All cables of a welding positioner are connected at the back of its cast base. This part holds the sockets. Positions are x from the middle of the back face and z from the floor.

- Fixing: M8 threads in the back face at (-118, 72), (243, 72), (-35, 150) and (35, 150).
- Carries two welding sockets M24 x 1.5 (plugs 36 mm across), three motor sockets M20 x 1.5 (plugs 28), four signal sockets M20 x 1.5 (plugs 22), one gland M16 x 1.5 and an M8 earth stud.
- Socket bodies reach 36 mm behind the part's outer face, so they must pass under the base, whose underside is at z 60.
- Keep clear of a round cover, 130 mm across, at (-225, 120), and a sight glass, 22 across flats, at (100, 120).
- Plugs are pulled by hand. Workshop dust and spatter.
- 60 a year.

The sockets must sit below z 60, but two of the fixing threads are at 150, so the part is a flat plate with a tongue. I cut it by laser from 6 mm S235, tap it and zinc plate it. Six millimetres gives the fine threads four turns, so the sockets need no nuts behind, where a hand can't reach.

All nine sockets stand in one row at z 34. The largest hole ends at 46, under the base. A pitch of 42 leaves 10 mm between a welding plug and a motor plug for fingers. The gland sits above the row at (168, 52), between two sockets, and the earth stud at x 270.

The tongue is 100 wide and rises to 167. It passes between cover and sight glass. A pulled plug sits 38 below the lower pair of screws and presses the tongue against the base, so the tongue's length spares that pair. A plug pushed home tips the tongue outwards, and its two screws hold it. The lower edge stays 10 mm above the floor.

The model, in CadQuery:

```python
"""Connector plate, drawn flat: y is the height above the floor, the brief's z.

The outer face lies on z = 0 and the base at z = 6, so x runs to the left for someone who faces the sockets.
"""

import cadquery as cq


def grid(xs, ys):
    return [(x, y) for x in xs for y in ys]


CLEARANCE = {4: 4.5, 5: 5.5, 6: 6.6, 8: 9, 10: 11, 12: 13.5, 16: 17.5, 20: 22}
FINE_PITCH = 1.5  # mounting threads of sockets and gland
PANEL_T, PANEL_SOCKET_Z, PANEL_PITCH = 6, 34, 42  # connector plate
PANEL_OUTLINE = [(-135, 10), (286, 10), (286, 82), (50, 82), (50, 167), (-50, 167), (-50, 82), (-135, 82)]
PANEL_EARTH_AT = (270, PANEL_SOCKET_Z)
PANEL_SCREWS = [(-118, 72), (243, 72), (-35, 150), (35, 150)]
SOCKET_XS = [-105 + PANEL_PITCH * k for k in range(9)]
WELD_XS, POWER_XS, SIGNAL_XS = [SOCKET_XS[k] for k in (0, 5)], [SOCKET_XS[k] for k in (4, 1, 7)], [SOCKET_XS[k] for k in (3, 2, 8, 6)]
SOCKET_THREAD = 20
WELD_THREAD = 24
GLAND_AT = (168, 52)
GLAND_THREAD = 16
PANEL_THREADS = [(WELD_THREAD, FINE_PITCH, grid(WELD_XS, (PANEL_SOCKET_Z,))), (SOCKET_THREAD, FINE_PITCH, grid(POWER_XS + SIGNAL_XS, (PANEL_SOCKET_Z,))), (GLAND_THREAD, FINE_PITCH, [GLAND_AT])]

plate = cq.Workplane("XY").polyline(PANEL_OUTLINE).close().extrude(PANEL_T).edges("|Z").fillet(6)
for d, points in [(CLEARANCE[8], [*PANEL_SCREWS, PANEL_EARTH_AT]), *((d, points) for d, _, points in PANEL_THREADS)]:
    plate = plate.cut(cq.Workplane("XY").pushPoints(points).circle(d / 2).extrude(PANEL_T))

result = plate
```
